Two upright members form the spine of a mobile robot's base (200 a year, one part for both sides), each standing between a steel floor plate, top at height 72 mm, and a deck, underside at 253. Measured from mid-length and the floor, it carries a rocker pin at x −150, height 130 (flange Ø84, pilot Ø30, four M8 on Ø66 at 45°), loaded with 3 kN acting 128 mm outboard; M6 bracket screws at x ±400 and ±436, height 179; M5 battery-slide screws at x −440, −300 and −95, height 101; and 30 mm square cover lugs centred at heights 105 and 235, inner faces at x ±492. An 80 mm square wheel motor passes through at x 0, height 100, swinging ±5 mm, with a plug that reaches height 150 during fitting, and cables cross between x 120 and 305, heights 175 to 225.

The pin tips the plate outward with 3 kN × 0.128 m = 384 N m, so the plate must be stiff across its thickness and held at both long edges. I take 8 mm S235, 181 mm high, welded to floor and deck. Just above the pin's flange about 45% of that moment remains: on a 150 mm strip, 173 N m / 1,600 mm³ = 108 MPa.

Laser cutting makes openings cheap. The motor slot is 104 mm wide, open below and 155 mm high at its top, so the plug clears by 5 mm. A 220 × 60 window passes the cables, two more cut-outs save weight, and a 70 × 36 one lies over the motor slot. Tabs 24 mm high run out to x ±492 and leave room to weld round the lugs.

Both ends carry the same M6 holes, so one plate serves left and right. The small holes are drilled in a jig, and the M6 and M8 tapped, which saves loose nuts in a closed frame.

The model, in build123d:

```python
"""Side member. Drawn with X along the vehicle and Y as the height over the floor; both sides take the same."""

import math
from build123d import *

CLEAR = {3: 3.4, 4: 4.5, 5: 5.5, 6: 6.6, 8: 9.0, 10: 11.0}
LENGTH = 1000
HOOD_Z = 263
FLOOR_Z, FLOOR_T, PLATE_T, HOOD_T = 66, 6, 8, 2
BAY_Z, DECK_Z = FLOOR_Z + FLOOR_T, HOOD_Z - HOOD_T - PLATE_T
FRAME_X = 470
MOTOR_SLOT = 52
LUG, LUG_T = 30, 6  # tapped M5, and welded on wherever a sheet or tube is too thin for a thread
SIDE_WINDOW_X = 215
WINDOW_Z = 200
SIDE_WINDOW = (220, 60, 20)
SIDE_CUTOUTS = [(120, 90, 20, (-265, 185)), (180, 54, 20, (210, 120))]  # length, height, corner, middle; these save weight
WHEEL_D = 200
AXLE_Z = WHEEL_D / 2
PIVOT_X = -150
PIVOT_Z = 130
PIN_D = 30
PIN_PCD = 66
END_X = LENGTH / 2 - HOOD_T
WALL_Z = (105, 235)
SCANNER_X = 418
SCANNER_SHELF = 209
BRACKET_HOLES = [(-18, 30), (18, 30)]
BATTERY_X = -270
SLIDE_Z = 101
SLIDE_SCREWS = (-170, -30, 175)
DOWN = (Align.CENTER, Align.CENTER, Align.MAX)
CUT = Mode.SUBTRACT


def circle_of(pcd, count, start=0.0):
    turns = [math.radians(start + 360 * k / count) for k in range(count)]
    return [(pcd / 2 * math.cos(a), pcd / 2 * math.sin(a)) for a in turns]


def on_top(z, spots):
    """Mouths of holes in a face that looks up; a mouth's Z points out of the work."""
    return [Pos(x, y, z) for x, y in spots]


def moved(spots, x, y):
    return [(a + x, b + y) for a, b in spots]


def drill(mouths, d, depth):
    with Locations(*mouths):
        Cylinder(d / 2, depth, align=DOWN, mode=CUT)


with BuildPart() as plate:
    with BuildSketch():
        with Locations((0, (BAY_Z + DECK_Z) / 2)):
            Rectangle(2 * FRAME_X, DECK_Z - BAY_Z)
        with Locations(*[(0, z) for z in WALL_Z]):
            Rectangle(2 * (END_X - LUG_T), LUG - 6)  # tabs for the walls' lugs
        with Locations((0, AXLE_Z - 20)):
            RectangleRounded(2 * MOTOR_SLOT, 150, 15, mode=CUT)
        with Locations((SIDE_WINDOW_X, WINDOW_Z)):
            RectangleRounded(*SIDE_WINDOW, mode=CUT)
        with Locations((0, WINDOW_Z + 10)):
            RectangleRounded(70, 36, 15, mode=CUT)
        for length, height, r, at in SIDE_CUTOUTS:
            with Locations(at):
                RectangleRounded(length, height, r, mode=CUT)
        with Locations((PIVOT_X, PIVOT_Z)):
            Circle(PIN_D / 2 + 0.2, mode=CUT)
    extrude(amount=PLATE_T / 2, both=True)
    drill(on_top(PLATE_T / 2, moved(circle_of(PIN_PCD, 4, 45), PIVOT_X, PIVOT_Z)), 8, PLATE_T)
    drill(on_top(PLATE_T / 2, [(s * SCANNER_X + x, SCANNER_SHELF - down) for s in (-1, 1) for x, down in BRACKET_HOLES]), 6, PLATE_T)
    drill(on_top(PLATE_T / 2, [(BATTERY_X + x, SLIDE_Z) for x in SLIDE_SCREWS]), CLEAR[5], PLATE_T)

result = plate.part
```
